The rear half of a clip-on peristaltic pump head carries the rotor and joins head to case and cover, all released by fingers. From shaft axis and case face, the case has a well 31 across and 6 deep, side slots 3.9 wide at radii 16.8 to 20.4 whose inner edges catch 11 behind the face, and blind pockets as wide above and below, which open into the well, are as deep as it and reach out to radius 20.4. The cover's rim is 2 ahead, bored to radius 14.1; it has ledges at radius 17.4, 7.4 ahead, top and bottom, and 1.4 sockets, 2.2 deep, at (±13.3, 11.5), (±13.9, -7.6), (±5.6, -14.8) and (±3.5, 15.7); its 5.2 wide ports open rearward at x = ±8.5. The rotor has a 7.6 hub, and its rollers reach radius 12.57 beside a 7.8 wide tube channel centred 11.8 ahead; the tube lifts them with 45 N. Split tubes must drain forward. Make 20,000 a year.

Acetal springs repeatedly and lets hub and rollers slide, so one moulding can be plate, bearing, track and all four catches.

Each side latch is a lever on two torsion bars, 1.7 x 1.8 mm in section. Its barb catches by 0.8 mm. Because it sits about 12 mm from the bars, they twist only 3.7 degrees to free it. Two hooks on slimmer bars hold the cover by about 0.45 mm; their tails lie in the blind pockets, out of reach until the head is off.

A ring stands forward as the rear track. Its upper half takes the rollers' lift and its lower half is relieved by 0.2 mm. Eight 1.3 mm pegs tie the cover's walls to it.

The spigot is 30.76 mm across, 0.12 mm clear of the well all round. The hub's bore is 8 mm. A groove 4 mm wide at the bottom leads leaks into the lower hook's window.

The part in build123d (millimetres):

```python
"""Back plate."""

from math import hypot, radians, tan
from build123d import *

DRAFT = 0.5
LEAN = tan(radians(DRAFT))
UP = (Align.CENTER, Align.CENTER, Align.MIN)
DOWN = (Align.CENTER, Align.CENTER, Align.MAX)
MOTOR_WELL_D = 31
MOTOR_WELL = 6
MOUTH = 0.4
SLOT_IN = 16.8
SLOT_OUT = 20.4
SEAT_Z = -11  # the latches catch this far back, so that their bars twist only a little
SHAFT_D = 2.3
TUBE_D = 4.5
RACE_R, HEAD_R, FLANK_R = 14, 16, 28
PLATE_T = 2
TUBE_Z = 11.8
RIM_R = RACE_R + (TUBE_Z - PLATE_T) * LEAN  # the race at the cover's rim
FLOOR_T = 1.4
SHOULDER = (11.7, 15.6)
VALLEY = (3.8, 14.4)
CHANNEL = [(2, 3.9), (7, 3)]  # y and half width: 7.8 for the flattened tube of 7.3, and 6 where it opens again
CROWN_Z = TUBE_Z - CHANNEL[0][1]
RING_Z = TUBE_Z - CHANNEL[1][1]
PORT_X, PORT_W, PORT_SLOT, PORT_TOP = 8.5, 9.4, 5.2, 20.4
KEEPER_Y, KEEPER_T, SPIGOT_T, SPIGOT_PLAY, RING_PLAY, WEEP_W, WEEP_H = 18.1, 1.2, 1.2, 0.12, 0.05, 4, 1
PEGS = [(s * x, y) for x, y in ((13.3, 11.5), (13.9, -7.6), (5.6, -14.8), (3.5, 15.7)) for s in (-1, 1)]  # at the cover's sockets
PEG_HOLE, PEG_L, PEG_POINT, RING_R = 1.4, 1.8, 0.35, 15
LEDGE_R = 17.4
LEDGE_Z = 7.4
EAR_W, BAR_OUT, BAR_RELIEF, ARM_W, FINGER_W, FINGER_T, FINGER_Z = 15.4, 18.9, 0.2, 3.5, 5.6, 1.2, 6.6
LATCH_WINDOW, LATCH_IN, LATCH_BAR = 15.9, 17.2, 9  # the window's two sides, and the length of the torsion bar beside it
HOOK_WINDOW, HOOK_IN, HOOK_BAR, SLIT_W = 16.8, 17.7, 11.8, 0.7
LATCH_CATCH = 0.8
HOOK_CATCH = 0.5
BARB_L = 2.2
HOOK_NOSE = 1.4
TIP_W = 1.4
LATCH_Z, HOOK_Z, TAIL_Z, TAIL_R = SEAT_Z - 0.2, LEDGE_Z + 0.15, 0.5 - MOTOR_WELL, SLOT_OUT - 0.3
GAP = 1.5  # roller to race; 1.58 to 1.65 under 45 N from the tube, against two walls of 1
TRACK_R, TRACK_RELIEF, TRACK_LEAD = RACE_R - GAP, 0.2, 0.9  # the tracks' lower halves are relieved
ROLLER_D = TRACK_R - SHAFT_D / 2  # at the tube; the tread has draft, and the roller leans by as much to lie flat on the shaft
CROWN_D = ROLLER_D + 2 * (TUBE_Z - CROWN_Z) * LEAN
HUB_D = 7.6
HUB_L = 3
BORE_LEAD = 0.9
PLAY = 0.2


def head_outline():
    with BuildSketch() as outline:
        with BuildLine():
            TangentArc((HEAD_R, 0), SHOULDER, tangent=(0, 1))
            Polyline(SHOULDER, (PORT_X - 1, SHOULDER[1]), VALLEY)
            mirror(about=Plane.YZ)
            Line(VALLEY, (-VALLEY[0], VALLEY[1]))
            CenterArc((0, 0), HEAD_R, 180, 180)
        make_face()
        fillet(outline.vertices().group_by(Axis.Y)[-1], 2)
    return outline.sketch


def race_outline(radius):
    """A half circle below, which opens into a flank toward each port."""
    with BuildSketch() as outline:
        with BuildLine():
            loop = CenterArc((0, 0), radius, 180, 180)
            flank = JernArc(loop @ 1, (0, 1), FLANK_R, 26)
            mirror(flank, Plane.YZ)
            ThreePointArc(flank @ 1, (0, radius), (-(flank @ 1).X, (flank @ 1).Y))
        make_face()
    return outline.sketch


def beside_tube(side):
    """All that lies before (1) or behind (-1) the tube's channel."""
    far = 2 * HEAD_R
    edge = [(-far, CHANNEL[0][1]), *CHANNEL, (far, CHANNEL[1][1]), (far, far), (-far, far)]
    with BuildPart() as beside:
        with BuildSketch(Plane.YZ):
            Polygon(*[(y, TUBE_Z + side * z) for y, z in edge][::side], align=None)
        extrude(amount=far, both=True)
    return beside.part


def track(start, end, taper):
    """The rollers' room from start to end. Its upper half follows their treads, which fall away to both sides of the crown."""
    radius = SHAFT_D / 2 + CROWN_D + abs(CROWN_Z - start) * tan(radians(taper))
    with BuildPart() as room:
        with BuildSketch(Plane((0, -TRACK_RELIEF / 2, start))):
            SlotCenterToCenter(TRACK_RELIEF, 2 * radius, rotation=90)
        extrude(amount=end - start, taper=taper)
    return room.part


def track_edge(part, low, high):
    """The edges where a track meets the tube's channel."""
    return [e for e in part.edges() if all(low < p.Z < high and hypot(p.X, p.Y) < TRACK_R + 2 * TRACK_RELIEF for p in (e @ 0, e @ 0.5, e @ 1))]


with BuildPart() as latch:  # a lever on two torsion bars; pinching its pad lifts the barb
    barb, tip = SLOT_IN - LATCH_CATCH, LATCH_Z - BARB_L
    with BuildSketch(Plane.XZ):
        Polygon((BAR_OUT, BAR_RELIEF), (LATCH_IN, BAR_RELIEF), (LATCH_IN - 0.1, LATCH_Z), (barb, LATCH_Z), (barb, LATCH_Z - 0.4),
                (LATCH_IN + 0.3, tip), (BAR_OUT - 0.5, tip), (BAR_OUT - 0.1, LATCH_Z), align=None)
    extrude(amount=ARM_W / 2, both=True)
    with BuildSketch(Plane.YZ):  # draft, and a point that finds the slot
        with BuildLine():
            Polyline((0, PLATE_T), (ARM_W / 2, PLATE_T), (ARM_W / 2 + (LATCH_Z - PLATE_T) * LEAN, LATCH_Z), (TIP_W / 2, tip), (0, tip))
            mirror(about=Plane.YZ)
        make_face()
    extrude(amount=SLOT_OUT, mode=Mode.INTERSECT)
    with BuildSketch(Plane((BAR_OUT - FINGER_T / 2, 0, PLATE_T))):
        Rectangle(FINGER_T, FINGER_W)
    extrude(amount=FINGER_Z - PLATE_T, taper=DRAFT)
with BuildPart() as hook:  # snaps over a ledge of the cover; with the head off, pinching both tails opens both hooks
    barb, tip = LEDGE_R - HOOK_CATCH, HOOK_Z + HOOK_NOSE
    with BuildSketch(Plane.YZ):
        Polygon((HOOK_IN + 0.05, TAIL_Z), (BAR_OUT, TAIL_Z), (TAIL_R, 0), (TAIL_R, PLATE_T), (BAR_OUT, PLATE_T), (BAR_OUT - 0.1, tip), (HOOK_IN + 0.3, tip),
                (barb, HOOK_Z + 0.2), (barb, HOOK_Z), (HOOK_IN - 0.1, HOOK_Z), (HOOK_IN, PLATE_T), (HOOK_IN, 0), align=None)
    extrude(amount=ARM_W / 2, both=True)
with BuildPart() as spigot:  # centres the head in the panel; its two ribs stop the tails
    with BuildSketch():
        Circle(MOTOR_WELL_D / 2 - SPIGOT_PLAY)
        Rectangle(ARM_W, 2 * HOOK_WINDOW)
    extrude(amount=TAIL_Z, taper=DRAFT)
    chamfer(spigot.edges().group_by(Axis.Z)[0].filter_by(GeomType.LINE, reverse=True), MOUTH)
    with BuildSketch():
        Circle(MOTOR_WELL_D / 2 - SPIGOT_PLAY - SPIGOT_T)
    extrude(amount=TAIL_Z, taper=-DRAFT, mode=Mode.SUBTRACT)
rollers = track(TUBE_Z, FLOOR_T, DRAFT)
with BuildPart() as ring:  # the rear track; it also centres the cover and guides the tube
    with BuildSketch(Plane.XY.offset(PLATE_T)):
        add(race_outline(RIM_R - RING_PLAY))
        Circle(RING_R, mode=Mode.INTERSECT)
    extrude(amount=TUBE_Z - PLATE_T, taper=DRAFT)
    add(beside_tube(-1), mode=Mode.INTERSECT)
    add(rollers, mode=Mode.SUBTRACT)
    chamfer(track_edge(ring.part, PLATE_T + 1, TUBE_Z), 0.3)
    with Locations((0, 0, RING_Z)):  # draws a leaning rotor upright as the head is shut
        Cone(TRACK_R, TRACK_R + TRACK_LEAD, TRACK_LEAD, align=DOWN, mode=Mode.SUBTRACT)
        Cone(RACE_R - PLAY + RING_Z, RACE_R - PLAY, RING_Z, align=DOWN, mode=Mode.INTERSECT)  # leads the cover on
with BuildPart() as peg:  # the pegs carry the tube's push from the cover's walls to the rear track
    Cylinder(PEG_HOLE / 2 - RING_PLAY, PEG_L, align=UP)
    chamfer(peg.edges().group_by(Axis.Z)[-1], PEG_POINT)
with BuildPart() as plate:
    with BuildSketch():
        add(head_outline())
        with Locations(*PEGS):
            Circle(PEG_HOLE / 2)
        with PolarLocations(0, 2, angular_range=180):
            RectangleRounded(2 * BAR_OUT, EAR_W, 1.5)
        with GridLocations(2 * PORT_X, 0, 2, 1):
            Rectangle(PORT_W + 0.2, PORT_TOP, align=(Align.CENTER, Align.MIN))
        for turn, inner, outer, length in ((0, LATCH_WINDOW, LATCH_IN, LATCH_BAR), (90, HOOK_WINDOW, HOOK_IN, HOOK_BAR)):
            with PolarLocations((inner + outer) / 2, 2, turn):
                SlotOverall(length, outer - inner, rotation=90, mode=Mode.SUBTRACT)
        with Locations((0, BAR_OUT + SLIT_W / 2)):  # frees the upper hook's bar from the ports
            SlotOverall(HOOK_BAR, SLIT_W, mode=Mode.SUBTRACT)
    extrude(amount=PLATE_T)
    with PolarLocations(LATCH_IN + 1, 2):
        Box(2, LATCH_BAR - 1, BAR_RELIEF, align=UP, mode=Mode.SUBTRACT)
    with PolarLocations(0, 2):
        add(latch.part)
        add(hook.part)
    add(rollers, mode=Mode.SUBTRACT)
    add([spigot.part, ring.part])
    with Locations((0, 0, PLATE_T)), Locations(*PEGS):
        add(peg.part)
    with Locations((0, -HOOK_WINDOW, PLATE_T - WEEP_H)):  # a split tube weeps under the cover's rim into the lower hook's window
        Box(WEEP_W, HOOK_WINDOW - TRACK_R + 0.5, TUBE_Z, align=(Align.CENTER, Align.MIN, Align.MIN), mode=Mode.SUBTRACT)
    Cylinder(HUB_D / 2 + PLAY + SPIGOT_T, HUB_L - FLOOR_T, align=DOWN)  # bearing for the carrier's hub
    with Locations((0, 0, FLOOR_T)):
        CounterSinkHole(HUB_D / 2 + PLAY, HUB_D / 2 + PLAY + BORE_LEAD, HUB_L, 90)
    with Locations((0, 0, PLATE_T)), GridLocations(2 * PORT_X, 0, 2, 1):
        with Locations((0, (KEEPER_Y + PORT_TOP) / 2)):  # closes the end of each port
            Box(PORT_SLOT - 0.1, PORT_TOP - KEEPER_Y, 1, align=UP)
    with BuildSketch(Plane.XY.offset(PLATE_T + 1)):  # keepers behind the tube
        with Locations((0, KEEPER_Y + KEEPER_T / 2)), GridLocations(2 * PORT_X, 0, 2, 1):
            Rectangle(PORT_SLOT - 0.1, KEEPER_T)
    extrude(amount=TUBE_Z - TUBE_D / 2 - PLATE_T - 1.1, taper=DRAFT)

result = plate.part
```
